In a breaker's spring mechanism, a cam swings a pair of levers that close three poles. The levers need a common shaft. Distances are from the middle plane between them.

- Levers: 5 mm plates with 28.2 mm holes and 20 mm between them, to be fixed to the shaft for good.
- Bearings: drawn-cup needle bearings for a 20 mm shaft, without inner rings, at 26 to 36 mm behind and 70 to 80 mm in front. The rear one's housing locates the shaft endways.
- A latch swings loose on the shaft from 19 to 49 mm in front, in a bore of 20.05 mm; a spacer sleeve fills the rest of the way to the front bearing.
- Load: the cam pushes the levers with 7.4 kN while the linkage pushes back with 3.4 kN, 15° out of line.
- Swing 19°, 10,000 closing and opening strokes.
- A flywheel turns 39 mm behind the middle plane.
- 600 a year.

The needles run straight on this shaft, so it needs a hard, ground surface, yet levers must be welded to it. 16MnCr5 allows both: its low carbon content suits welding, and case hardening afterwards gives the needles their track.

The levers sit on a collar 28 mm across and 44.6 mm long, which keeps the welds off the 20 mm seats. The collar's ends also locate the shaft, with 0.2 mm of play to the rear bearing's housing and to the latch. In front, one ground diameter serves latch, sleeve and bearing.

Beside the collar, grooves of 19.4 mm let the grinding wheel run out. The front one is the weakest section. The shaft carries 4.2 kN, the vector sum of both loads, of which the front bearing takes 4200 × 31 / 106 = 1230 N. At the groove, 56 mm away, that gives 1230 × 56 / 717 = 96 MPa.

The shaft is 116 mm long and ends flush with the rear bearing, 3 mm from the flywheel.

The part in OpenSCAD (millimetres):

```openscad
// Output shaft. z = 0 is the middle plane between the levers, and z points to the front;
// SIDE_FRONT, SIDE_REAR and LATCH_Y count the other way, toward the rear.

$fn = 96;

RACE_FIT = 0.005;
EDGE = 0.5;
END_PLAY = 0.2;
SIDE_T = 6;
SIDE_FRONT = -74;
SIDE_REAR = 30;
SHAFT_D = 20;
NEEDLE = [26, 10];
RING_H = NEEDLE[1] - SIDE_T;
OUTPUT_HUB = 28;
LATCH_Y = -19;
LEAD = 1;

SEAT_D = SHAFT_D - RACE_FIT;
UNDERCUT = [SHAFT_D - 0.6, 1.5];

// Half the section of a collar between two ground seats, as [radius, z].
function collared(d, start, end) =
    let (neck = UNDERCUT[0], length = UNDERCUT[1])
    [
        [SEAT_D / 2, start - length],
        [neck / 2, start - length],
        [neck / 2, start],
        [d / 2 - EDGE, start],
        [d / 2, start + EDGE],
        [d / 2, end - EDGE],
        [d / 2 - EDGE, end],
        [neck / 2, end],
        [neck / 2, end + length],
        [SEAT_D / 2, end + length]
    ];

module shaft() {
    bottom = -SIDE_REAR - SIDE_T;
    top = -SIDE_FRONT + SIDE_T;

    rotate_extrude()
        polygon(concat(
            [
                [0, bottom],
                [SEAT_D / 2 - LEAD, bottom],
                [SEAT_D / 2, bottom + LEAD]
            ],
            collared(OUTPUT_HUB, RING_H + END_PLAY - SIDE_REAR, -LATCH_Y - END_PLAY),
            [
                [SEAT_D / 2, top - LEAD],
                [SEAT_D / 2 - LEAD, top],
                [0, top]
            ]
        ));
}

shaft();
```
